- Fixes an LDPE air bag or cushion to a rigid part of a robot arm, so that it can be changed by hand.
- Datum: the face that lies on the film.
- The rigid part has a reamed 4 mm hole, 4 mm deep from the datum to its back. On the film side is a recess 10.4 mm across and 0.8 mm deep.
- Nothing may stand proud of the recess, since the bag presses flat there.
- Pull in use: up to 9 N, when suction draws a bag flat.
- It should come out at a firm pull, roughly 15 N, and go back in again.
- 80 a year, for laboratory use.

Two jobs meet here: a weld to LDPE film and a snap fit that can be undone. HDPE does both, and turning suits a small round part at 80 a year.

The head is 10 mm across and 0.8 mm thick, so it fills the recess flush and gives a broad seal on the film. Below it, a 3.85 mm stem runs through the 4 mm hole. Behind the hole it swells to a 4.7 mm barb.

A 1 mm cross slit, cut from the tip up to the head, makes four legs. They must close by 0.7 mm to pass the hole, and the slit allows that. The ramps set the feel: 27° going in, for an easy push, and 60° coming out, for a firmer pull. I estimate 15 N to release it; that needs a test, as 9 N is the working pull.

The model, in FreeCAD:

```python
"""Button. Heat-sealed on a bag and snapped into what the bag pushes. Its four legs give way to a pull of about 15 N, to change the bag"""

import FreeCAD as App
import Part
from FreeCAD import Vector

BUTTON_HEAD_D, BUTTON_HEAD_T, BUTTON_D, BUTTON_L = 10, 0.8, 4, 5.7
BUTTON_PLAY, BUTTON_SLIT = 0.15, 1
SEAT_T = 4
BARB_D, BARB_TIP_D, BARB_RAMP, BARB_LAND = 4.7, 3.4, 0.25, 0.2  # the barb springs out behind the rigid part, whose back is SEAT_T from the film; its ramps are 27 degrees in and 60 out


def button_profile():
    """Radius and height, from the tip to the face that is sealed on the film."""
    head, stem, barb, crest = BUTTON_HEAD_D / 2, (BUTTON_D - BUTTON_PLAY) / 2, BARB_D / 2, -SEAT_T - BARB_RAMP
    return [(BARB_TIP_D / 2, -BUTTON_L), (barb, crest - BARB_LAND), (barb, crest), (stem, -SEAT_T), (stem, -BUTTON_HEAD_T),
            (head, -BUTTON_HEAD_T), (head, 0)]


points = [Vector(r, 0, z) for r, z in [(0, 0), (0, -BUTTON_L), *button_profile(), (0, 0)]]
button = Part.Face(Part.makePolygon(points)).revolve(Vector(0, 0, 0), Vector(0, 0, 1), 360)

slit_l, slit_h = BARB_D + 2, BUTTON_L - BUTTON_HEAD_T  # the slits run out past the barb
slit_x = Part.makeBox(slit_l, BUTTON_SLIT, slit_h, Vector(-slit_l / 2, -BUTTON_SLIT / 2, -BUTTON_L))
slit_y = Part.makeBox(BUTTON_SLIT, slit_l, slit_h, Vector(-BUTTON_SLIT / 2, -slit_l / 2, -BUTTON_L))
button = button.cut(slit_x.fuse(slit_y)).removeSplitter()

result = button
Part.show(result)
```
